- Carries one front corner of a two-wheeled 150 g robot and slides over a flat, hard arena floor in every direction.
- Datum: the flat underside of the body, 5.0 mm above the floor.
- A pilot hole for an M2 screw, 1.7 mm in diameter and 5 mm deep, goes up from that face at the skid's centre.
- M2 socket heads are 3.8 mm across and 2 mm high; none may touch the floor.
- Standing load 0.43 N; landing load 100 N.
- Friction on the floor: a coefficient of 0.25 at most, or the wheels cannot swing the nose round.
- Needed: 10 a year.

Friction decides the material. Acetal slides at about 0.2, inside the 0.25 allowed, and it turns cleanly from bar in one set-up.

The shape is part of a 7 mm radius sphere, 13.6 mm across at the body, so it has no leading edge to catch whichever way the nose swings. An M2 screw goes up through a 2.2 mm hole. Its head sits in a 4.2 mm recess with 2 mm of acetal above it, which leaves 1 mm between the head and the floor.

The recess cuts off the sphere's lowest point, so the skid runs on the recess's rim. The sphere's centre is set so that this rim, not the missing pole, lies exactly 5 mm below the body.

The model, in FreeCAD:

```python
"""Skid."""

import FreeCAD as App
import Part
from FreeCAD import Vector

BELLY_Z = 5
SKID_R = 7
SKID_GRIP = 2
M2_CLEAR = 2.2
M2_HEAD = 4.2
SKID_CENTRE = (SKID_R**2 - M2_HEAD**2 / 4) ** 0.5 - BELLY_Z  # the rim of the screw's recess runs on the floor
DOWN = Vector(0, 0, -1)

part = Part.makeSphere(SKID_R, Vector(0, 0, SKID_CENTRE))
part = part.common(Part.makeBox(2 * SKID_R, 2 * SKID_R, 2 * SKID_R, Vector(-SKID_R, -SKID_R, -2 * SKID_R)))
# Sunk screw
part = part.cut(Part.makeCylinder(M2_CLEAR / 2, BELLY_Z, Vector(0, 0, 0), DOWN))
part = part.cut(Part.makeCylinder(M2_HEAD / 2, BELLY_Z, Vector(0, 0, -SKID_GRIP), DOWN))

result = part
Part.show(result)
```
